- Bottom of a drone's battery bay. It carries 15 kg of payload below and a 75 N battery above, at up to 2.8 g, and ties the legs together. 200 a year, outdoors.
- Datum: plate centre; the battery tray opens toward +y.
- Hangs from ten pillars by M2.5 screws at (±83.5, ±31 and ±93, each ±3.75) and (±41 ± 3.75, −121). The rear pillars reach y −124.
- Payload: four M4 threads on a 125 mm square.
- Leg clamps underneath: M2.5 at (±125, ±55, each ±4.5). Each pulls outward with 355 N in a hard landing.
- Tray rails on top, x ±71.5 to ±87: M2.5 at x ±75.5, y ±35 and ±105.
- A pawl on the tray, 12 mm wide, hangs 2.3 mm below this plate's top face. It must run free on the centre line and catch at y 100.

All the work is in one plane, so this is a flat plate: carbon twill in epoxy, 2 mm thick, routed.

Its size follows from the outermost holes. A width of 262 mm leaves 6 mm beyond the centres of the leg clamps' screws, and a length of 250 mm just covers the rear pillars. The corners are rounded by 25 mm.

The middle carries nothing, so a window of 96 × 200 mm opens it. At 1.5 g/cm³ this saves about 57 g. The window also gives the pawl its way, and its front end, at y 100, is the edge that stops the tray.

The payload threads are M4 broaching nuts in 6.4 mm holes, put in from above so that the load pulls them into the plate. Their centres lie 21 mm from the pillars' line and 14.5 mm from the window, so little of the plate has to bend. Every M2.5 screw has a 2.7 mm hole.

CAD program (build123d, mm):

```python
"""Floor."""

from build123d import *

M25_CLEAR = 2.7
PAYLOAD_NUT_HOLE = 6.4
PLATE = 2
PILLAR_SCREWS = 7.5
SIDE_PILLAR_X = 83.5
SIDE_PILLAR_PITCH = 62
SIDE_PILLARS = 4
REAR_PILLAR_X = 41
REAR_PILLAR_Y = -121
FLOOR_W, FLOOR_L, FLOOR_R = 262, 250, 25
FLOOR_WINDOW_W, FLOOR_WINDOW_L, FLOOR_WINDOW_R = 96, 200, 20  # under the tray
PAYLOAD_HOLES = 125  # square of four M4 nuts for the payload's bracket, close to the pillars
RAIL_SCREW_X, RAIL_SCREW_PITCH, RAIL_SCREW_COUNT = 75.5, 70, 4
STRUT_Y = 55
SADDLE_SCREW_X = 125
SADDLE_SCREW_Y = 4.5
BOTH = (1, -1)
SIDE_PILLAR_Y = [(k - (SIDE_PILLARS - 1) / 2) * SIDE_PILLAR_PITCH for k in range(SIDE_PILLARS)]
PILLAR_POINTS = [(sx * SIDE_PILLAR_X, y + s * PILLAR_SCREWS / 2) for sx in BOTH for y in SIDE_PILLAR_Y for s in BOTH]
PILLAR_POINTS += [(sx * REAR_PILLAR_X + s * PILLAR_SCREWS / 2, REAR_PILLAR_Y) for sx in BOTH for s in BOTH]
SADDLE_SCREWS = [(sx * SADDLE_SCREW_X, sy * STRUT_Y + s * SADDLE_SCREW_Y) for sx in BOTH for sy in BOTH for s in BOTH]
RAIL_SCREW_Y = [(k - (RAIL_SCREW_COUNT - 1) / 2) * RAIL_SCREW_PITCH for k in range(RAIL_SCREW_COUNT)]
RAIL_SCREWS = [(s * RAIL_SCREW_X, y) for s in BOTH for y in RAIL_SCREW_Y]
PAYLOAD_NUTS = [(sx * PAYLOAD_HOLES / 2, sy * PAYLOAD_HOLES / 2) for sx in BOTH for sy in BOTH]


def holes(points, d, z=0):
    with Locations([(x, y, z) for x, y in points]):
        Hole(d / 2)


with BuildPart() as floor:
    with BuildSketch():
        RectangleRounded(FLOOR_W, FLOOR_L, FLOOR_R)
        RectangleRounded(FLOOR_WINDOW_W, FLOOR_WINDOW_L, FLOOR_WINDOW_R, mode=Mode.SUBTRACT)
    extrude(amount=PLATE)
    holes(PILLAR_POINTS + SADDLE_SCREWS + RAIL_SCREWS, M25_CLEAR)
    holes(PAYLOAD_NUTS, PAYLOAD_NUT_HOLE)

result = floor.part
```
